- Handle and cord protection of a C20 mains plug, which is pulled straight out by hand with up to 60 N.
- Datum: the plug's mouth; z runs back.
- It starts behind the shroud's 33 x 25 mm step at z 22. There it surrounds a hard core, 24.6 x 17.6 mm up to z 28, with a ridge 1.2 mm high on each narrow side. Up to there the core's outside is mostly glass-filled PBT, ridges included; behind z 28 it is hard PVC.
- The core then narrows: 21.6 x 14.4 mm at z 34.5, 15 x 12.6 mm at z 39, round 14.4 mm to z 45, ending at z 47.5. From there on there is only the 8 mm PVC sheath.
- The cord may be bent sharply where it leaves.
- Neighbouring plugs: stay within 37 x 28 mm, and end by z 75.
- 20,000 a year.

Fingers need a hold on a plug little larger than its outlet, and the cord needs a soft exit. Flexible PVC, injected round the finished core, does both and fuses to the core's PVC and to the sheath. It does not fuse to the PBT, where the ridges key it.

The handle starts 32.2 x 22.6 mm, just inside the shroud's step. It narrows to a waist about 22 mm wide near z 40, then flares to over 24 mm, so the fingers pull against a shoulder. Two thumb hollows, 15 mm wide, sink to 8.8 mm from the axis at z 35.5. That leaves 1.6 mm over the core.

The tail narrows from 17.4 to 15.6 mm and ends at z 67. Three pairs of slots, 1.5 mm wide at z 55, 59 and 63, are turned by 90 degrees from one pair to the next, so it bends both ways. They stop 5.4 mm from the axis, which leaves 1.4 mm of PVC over the sheath.

The part in FreeCAD (millimetres):

```python
"""Overmould."""

import math
import FreeCAD as App
import Part
from FreeCAD import Vector

DRAFT = 0.6
SLOPE = math.tan(math.radians(DRAFT))
CORD_D = 8
SHROUD_L = 22
SHROUD_R = 3
SOCKET_W = 24.6
SOCKET_H = 17.6
SOCKET_END = 28
RIDGE_W, RIDGE_H, RIDGE_L = 10, 1.2, 2
BLADE_END = 34.5
SHEATH_END = 42
POT_ROWS = [(SOCKET_END, 21.6, 21.2, 14.8), (BLADE_END, 21.6, 15, 14.4), (39, 15, 10, 12.6),
            (43, 13, 9, 12)]  # z, width, width on top, height: 1.6 or more under the grip's skin
POT_COLLAR = [(7.2, SHEATH_END), (7.2, 45), (5.5, 47.5)]  # r, z
GRIP_ROWS = [(22, 32.2, 22.6), (25, 32, 22.5), (28, 31.3, 22.3), (31, 29.4, 21.6), (34, 26.4, 20), (37, 23, 18.6), (40, 22.2, 18.8),
             (43, 24.4, 21), (45.5, 23.4, 20)]
GRIP_BACK = (47.5, 13, 13)
THUMB_Z, THUMB_FLOOR, THUMB_R, THUMB_W = 35.5, 8.8, 10, 15
TAIL_R0, TAIL_R1, TAIL_START, TAIL_END = 8.7, 7.8, 43.5, 67
TAIL_SLOTS, SLOT_W, SLOT_CORE = (55, 59, 63), 1.5, 5.4


def outline(points, rounds):
    """A closed wire through the points; rounds lists (corner number, radius)."""
    radii = dict(rounds)
    stops = []
    for k, corner in enumerate(points):
        if k not in radii:
            stops.append((corner,))
            continue
        radius = radii[k]
        back = (points[k - 1] - corner).normalize()
        ahead = (points[(k + 1) % len(points)] - corner).normalize()
        angle = back.getAngle(ahead) / 2
        reach = radius / math.tan(angle)
        middle = corner + (back + ahead).normalize() * (radius / math.sin(angle) - radius)
        stops.append((corner + back * reach, middle, corner + ahead * reach))
    edges = []
    for stop, following in zip(stops, stops[1:] + stops[:1]):
        edges.append(Part.LineSegment(stop[-1], following[0]).toShape())
        if len(following) == 3:
            edges.append(Part.Arc(*following).toShape())
    return Part.Wire(edges)


def revolved(*points, rounds=()):
    """A solid about z from (r, z) corners; rounds lists (corner number, radius)."""
    profile = Part.Face(outline([Vector(r, 0, z) for r, z in points], rounds))
    return profile.revolve(Vector(0, 0, 0), Vector(0, 0, 1), 360)


def section(z, points, radius):
    """A loft section at height z, its top and bottom corners rounded."""
    rounds = [(k, radius) for k, (x, y) in enumerate(points) if abs(y) > 1]
    return outline([Vector(x, y, z) for x, y in points], rounds)


def socket():
    rows = []
    for z in (SHROUD_L, SOCKET_END):
        inset = (z - SHROUD_L) * SLOPE
        x, y = SOCKET_W / 2 - inset, SOCKET_H / 2 - inset
        rows.append(section(z, [(x, y), (-x, y), (-x, -y), (x, -y)], SHROUD_R - inset))
    ridge_w = SOCKET_W + 2 * RIDGE_H
    ridge = Part.makeBox(ridge_w, RIDGE_W, RIDGE_L, Vector(-ridge_w / 2, -RIDGE_W / 2, SOCKET_END - RIDGE_L))
    return Part.makeLoft(rows, True, True).fuse(ridge)


def pot():
    """The outside of the premould."""
    rows = [
        section(z, [(w / 2, 0), (top / 2, h / 2), (-top / 2, h / 2), (-w / 2, 0), (0.2 - w / 2, -h / 2), (w / 2 - 0.2, -h / 2)],
                SHROUD_R - 1)
        for z, w, top, h in POT_ROWS
    ]
    collar = revolved((0, POT_COLLAR[0][1]), *POT_COLLAR, (0, POT_COLLAR[-1][1]))
    return Part.makeLoft(rows, True, True).fuse(socket()).fuse(collar)


def sheath():
    return Part.makeCylinder(CORD_D / 2, 2 * TAIL_END - SHEATH_END, Vector(0, 0, SHEATH_END))


def grip_loft(rows):
    """The grip's skin through rows of z, width, height."""
    sections = [
        section(z, [(w / 2, 0), (w / 2 - 0.3, h / 2), (0.3 - w / 2, h / 2), (-w / 2, 0), (0.3 - w / 2, -h / 2),
                    (w / 2 - 0.3, -h / 2)], SHROUD_R)
        for z, w, h in rows
    ]
    return Part.makeLoft(sections, True, False, False, 8)


flow = Part.BSplineCurve()
flow.interpolate([Vector(*row) for row in GRIP_ROWS])
grip = (
    grip_loft([(p.x, p.y, p.z) for p in flow.toShape().discretize(17)])
    .fuse(grip_loft([GRIP_ROWS[-1], GRIP_BACK]))
    .fuse(revolved((0, TAIL_START), (TAIL_R0, TAIL_START), (TAIL_R1, TAIL_END - 0.3), (0, TAIL_END), rounds=[(2, 1.5)]))
)

half = THUMB_W / 2
thumb = revolved((0, -half - 4), (THUMB_R - 4, -half - 4), (THUMB_R, 1 - half), (THUMB_R, half - 1), (THUMB_R - 4, half + 4),
                 (0, half + 4), rounds=[(2, 3), (3, 3)]).rotated(Vector(0, 0, 0), Vector(0, 1, 0), 90)
for side in (1, -1):  # thumb hollows
    grip = grip.cut(thumb.translated(Vector(0, side * (THUMB_FLOOR + THUMB_R), THUMB_Z)))

corners = [Vector(SLOT_CORE, y, side * (SLOT_W / 2 + 2 * SLOPE * abs(y)))
           for side in (1, -1) for y in (-side * TAIL_R0, 0, side * TAIL_R0)]
slot = Part.Face(Part.makePolygon([*corners, corners[0]])).extrude(Vector(TAIL_R0, 0, 0))
for k, z in enumerate(TAIL_SLOTS):  # crossed slots let the tail bend
    for angle in (90 * k + 90, 90 * k + 270):
        grip = grip.cut(slot.rotated(Vector(0, 0, 0), Vector(0, 0, 1), angle).translated(Vector(0, 0, z)))

result = grip.cut(pot()).cut(sheath()).removeSplitter()
Part.show(result)
```
